- A breaker of about 100 kg hangs between two rails in its cradle. This part carries one rail through the 50 mm disconnecting stroke and works the safety shutter.
- Positions are (back, up) in mm from the cradle's front edge and underside, with the breaker connected. The part then moves 50 forward.
- Cradle wall: fixed 12 mm shoulders, 6.6 long, at (65, 176), (100, 129) and (232, 176).
- Rail: M6 shoulder screws at (30, 210) and (76, 210). Its latch pivots on another at (43, 181), with 4 mm pins at (28, 148) and (29.1, 167.7).
- Drive: a fork pushes a roller on a 10 mm stud at (152.4, 80).
- Shutter lever: its nose rests at (212, 245), and must drop at least 8 late in the stroke.
- Load: 500 N, acting 93 in front of the cradle with the rail drawn out.
- Indoor air, −20 to 60 °C; 3,000 a year, for left and right.

The plate has to slide 50 mm on three fixed shoulders while a rail hangs on it. I laser-cut it from 6 mm S355 and zinc-plate it. It is flat, so one shape serves both sides.

Three slots, 12.2 mm wide and 50 mm between end centres, run on the 12 mm shoulders. With the rail out, the load tilts the plate. If the lower guide bears it alone, the rear one holds 500 × 193 / 132 = 731 N down, and the lower one carries 1,231 N. Its round shoulder meets the slot's straight edge along a line 6 mm long, and presses it with 0.418 × √(1,231 × 210,000 / (6 × 6)) = 1,120 MPa. S355 begins to yield at some 640 MPa in such a contact, so the edge beds in there, but only by about a micron, which the slot's 0.2 mm of play hides.

The rail's and latch's screws go into M6 threads in the plate itself, because nuts would foul the wall. A tongue reaches down to the roller stud, which is pressed in. A laser can't hold that fit, so the stud's hole is cut undersize and reamed to 9.98 mm after plating.

The top edge is the shutter's cam. It stays level for the first 29 mm of travel, then falls 8.5 mm at 45°, and the lever's nose drops.

The model, in FreeCAD:

```python
"""Slide plate."""

import FreeCAD as App
import Part
from FreeCAD import Vector
from math import atan2, cos, degrees, dist, radians, sin, tan


def polar(centre, radius, angle):
    return (centre[0] + radius * cos(radians(angle)), centre[1] + radius * sin(radians(angle)))


def heading(a, b):
    return degrees(atan2(b[1] - a[1], b[0] - a[0]))


def turned(point, centre, angle):
    return polar(centre, dist(centre, point), heading(centre, point) + angle)


def shifted(point, du, dv):
    return (point[0] + du, point[1] + dv)


PRESS = 0.02
RACKING = 50
CROSS_SHAFT = (143, 36)
ROLLER_PIN = 10
FORK_LEAN = 12
FORK_RISE = 44
RACK_ROLLER = shifted(CROSS_SHAFT, FORK_RISE * tan(radians(FORK_LEAN)), FORK_RISE)
GUIDE_D = 12
GUIDE_THREAD = 6
SLIDE_T = 6
SLIDE_GUIDES = ((65, 176), (100, 129), (232, 176))
RAIL_GUIDES = ((30, 210), (76, 210))
RAIL_LATCH, RAIL_LATCH_SWING, RAIL_LATCH_EYE, RAIL_LATCH_LOW = (43, 181), 16, (45, 165), 174
RAMP_TOP, RAMP_DROP = (241, 245), 8.5
PAWL_SPRING = 20
POST_D = 4


def side(point):
    """The product's (y, z) on the plate's left face, with the origin at the rack roller."""
    return Vector(-SLIDE_T / 2, point[0] - RACK_ROLLER[0], point[1] - RACK_ROLLER[1])


def extruded(wire):
    return Part.Face(wire).extrude(Vector(SLIDE_T, 0, 0))


def holes(centres, d):
    return [Part.makeCylinder(d / 2, SLIDE_T, side(centre), Vector(1, 0, 0)) for centre in centres]


def outline(*points):
    return extruded(Part.makePolygon([side(p) for p in (*points, points[0])]))


def slot(a, b, width):
    """Two round ends and their tangents."""
    way, r = heading(a, b), width / 2
    a0, b0, b1, a1 = [side(polar(c, r, way + turn)) for c, turn in ((a, -90), (b, -90), (b, 90), (a, 90))]
    rim = [
        Part.LineSegment(a0, b0),
        Part.Arc(b0, side(polar(b, r, way)), b1),
        Part.LineSegment(b1, a1),
        Part.Arc(a1, side(polar(a, -r, way)), a0),
    ]
    return extruded(Part.Wire([curve.toShape() for curve in rim]))


RAIL_LATCH_POST = polar(RAIL_LATCH_EYE, PAWL_SPRING + POST_D, 225)
RAIL_LATCH_STOP = turned((RAIL_LATCH[0] - 17, RAIL_LATCH_LOW - POST_D / 2), RAIL_LATCH, RAIL_LATCH_SWING)


def make_slide_plate():
    """Carries a rail through the racking stroke and works the shutter"""
    (ramp_y, top), (pin_y, pin_z) = RAMP_TOP, RACK_ROLLER
    front, rear, low, waist = 20, 298, 112, 138
    plate = outline((front, waist), (80, low), (pin_y - 30, low), (pin_y - 14, pin_z - 14), (pin_y + 14, pin_z - 14), (pin_y + 30, low), (rear, waist),
                    (rear, top - RAMP_DROP), (ramp_y + RAMP_DROP, top - RAMP_DROP), RAMP_TOP, (190, top), (170, 226), (front, 226))
    cuts = [slot(guide, shifted(guide, RACKING, 0), GUIDE_D + 0.2) for guide in SLIDE_GUIDES]
    cuts += holes([*RAIL_GUIDES, RAIL_LATCH], GUIDE_THREAD)
    cuts += holes([RAIL_LATCH_POST, RAIL_LATCH_STOP], POST_D)
    cuts += holes([RACK_ROLLER], ROLLER_PIN - PRESS)
    return plate.cut(cuts)


result = make_slide_plate()
Part.show(result)
```
